The satellite receiver of a six-rotor drone contains the compass, and must sit on the hub's axis, as high as the dome allows, where the fields of the motor currents largely cancel. Design the stand that carries it. Heights count from the top of the electronics deck. Four M3 screws go down through the deck at a radius of 59 mm, at 30°, 150°, 210° and 330° from forward. A flight controller 44 mm square fills the middle up to 19 mm. The receiver is 28 x 36 x 11 mm, weighs 20 g and is stuck down. The dome's inside is 40 mm up on the axis and falls to 23 mm at a radius of 63 mm. Fifty are needed a year.

Nothing magnetic may sit beside a compass, and fifty pieces don't pay for a mould, so this is printed in nylon powder.

The top is a disc 48 mm across and 2 mm thick, which covers the receiver's 45.6 mm diagonal. Its upper face is at 26 mm: the receiver then ends at 37 mm, under the dome, and the disc clears the flight controller by 5 mm, the legs by 4 mm.

Four legs, 7 mm wide, run out from the disc and slope down from a radius of 36 mm, as the dome does. They are about 3.4 mm thick on the slope, ample for 20 g. Each ends in a flat foot 2.5 mm thick with a 3.4 mm hole, so the deck's own screws hold the stand and it needs no fasteners of its own.

CAD program (build123d, mm):

```python
"""Compass bridge. Lifts the satellite receiver and its compass to the dome's crown; the deck's screws hold its feet"""

import math
from build123d import *

CUT = Mode.SUBTRACT
M3_CLEAR = 3.4
PLATE_T = 2
DOME_ANGLES = (30, 150, 210, 330)
DECK_POST_R = 59
DECK_ANGLES = DOME_ANGLES
BRIDGE_H = 26
BRIDGE_R = 24
BRIDGE_LEG = 7
BRIDGE_FOOT = 2.5


def polar(r, angle):
    return r * math.cos(math.radians(angle)), r * math.sin(math.radians(angle))


DECK_HOLES = [polar(DECK_POST_R, a) for a in DECK_ANGLES]


def outline(points, radius=0, plane=Plane.XY):
    """A sketch through the points, its corners rounded."""
    with BuildSketch(plane) as sketch:
        Polygon(*points, align=None)
        if radius:
            fillet(sketch.vertices(), radius)
    return sketch.sketch


def prism(points, z0, z1, radius=0, plane=Plane.XY, mode=Mode.ADD):
    extrude(outline(points, radius, plane.offset(z0)), z1 - z0, dir=plane.z_dir, mode=mode)


def boss(d, z0, z1, at=((0, 0),), plane=Plane.XY, mode=Mode.ADD):
    with BuildSketch(plane.offset(z0)) as sketch:
        with Locations(*at):
            Circle(d / 2)
    extrude(sketch.sketch, z1 - z0, dir=plane.z_dir, mode=mode)


def holes(d, z0, z1, at=((0, 0),), plane=Plane.XY):
    boss(d, z0, z1, at, plane, CUT)


toe, heel, knee, under = DECK_POST_R + 4.5, DECK_POST_R - 4.5, 36, BRIDGE_H - PLATE_T
leg = [(20, BRIDGE_H), (knee, BRIDGE_H), (heel, BRIDGE_FOOT), (toe, BRIDGE_FOOT), (toe, 0), (heel - 2.5, 0), (knee - 2, under - 1), (20, under - 1)]
with BuildPart() as part:
    boss(2 * BRIDGE_R, under, BRIDGE_H)
    for a in DECK_ANGLES:
        prism(leg, -BRIDGE_LEG / 2, BRIDGE_LEG / 2, plane=Plane.XZ.rotated((0, 0, a)))
    holes(M3_CLEAR, 0, BRIDGE_FOOT, DECK_HOLES)

result = part.part
```
